A guard is needed over the water-jet outlet of a small boat's propeller: 12,000 a year, two to a boat. A 12 mm test finger must not pass, yet the jet should. The propeller is 44 mm across.

It lies flat on the end of a plastic nozzle. Take the middle of the nozzle's foot as datum, x across and y up. The nozzle's face is an arch of 28.5 mm outer and 24 mm inner radius about (0, 40.7), with nearly straight legs down to a flat foot; the opening starts about 5 mm up. Pilot holes for 1.7 mm screws are at (0, 66.7), (±26, 40.7) and (±24.6, 3.2).

It stays in fresh water and gets knocked on stones when the boat is landed.

The bars should be thin enough to pass the jet and stiff enough to take knocks. Plastic bars of the same width would have to be about four times as deep for the same stiffness, so I stamp the grille from 0.91 mm stainless 304. At 12,000 a year a progressive die pays: it pierces the holes, then the windows, and blanks the outline. Tumbling takes off the burrs.

The outline is an arch 56 mm wide and 68 mm high, just inside the nozzle's edge. Three upright bars, 3 mm wide at 12.3 mm pitch, leave gaps of 9.3 mm between them and at most 9.8 mm at the sides, so the 12 mm finger is stopped. About 2,000 mm² stay open, more than the propeller's 1,520 mm² disc.

The 4.4 mm frame covers the nozzle's wall and holds five 1.8 mm screw holes.

The model, in OpenSCAD:

```openscad
// Grille.

$fn = 96;

GRILLE_T = 0.91;
GRILLE_R = 28;
GRILLE_FRAME = 4.4;
GRILLE_BAR = 3;
GRILLE_PITCH = 12.3;
GRILLE_ARCH = 40.7;
GRILLE_FOOT = 0.6;
GRILLE_HOLE = 1.8;
GRILLE_SCREWS = [[0, GRILLE_ARCH + 26], [-26, GRILLE_ARCH], [26, GRILLE_ARCH], [-24.6, 3.2], [24.6, 3.2]];
eps = 0.01;

module round_corners(r) {
    offset(r = r) offset(delta = -r) children();
}

module arch(r, centre, foot, corner, lean = 0) {
    low = r - (centre - foot) * tan(lean);
    round_corners(corner)
        polygon(concat(
            [for (a = [0:180]) [r * cos(a), centre + r * sin(a)]],
            [[-low, foot], [low, foot]]
        ));
}

module windows() {
    round_corners(0.8)
        difference() {
            arch(GRILLE_R - GRILLE_FRAME, GRILLE_ARCH, GRILLE_FOOT + GRILLE_FRAME + 0.6, 1.5, lean = 0.7);
            for (i = [-1:1])
                translate([i * GRILLE_PITCH, 0])
                    square([GRILLE_BAR, 200], center = true);
        }
}

module grille() {
    difference() {
        linear_extrude(GRILLE_T)
            arch(GRILLE_R, GRILLE_ARCH, GRILLE_FOOT, 3, lean = 0.7);
        translate([0, 0, -eps])
            linear_extrude(GRILLE_T + 2 * eps) {
                windows();
                for (p = GRILLE_SCREWS)
                    translate(p) circle(d = GRILLE_HOLE);
            }
    }
}

grille();
```
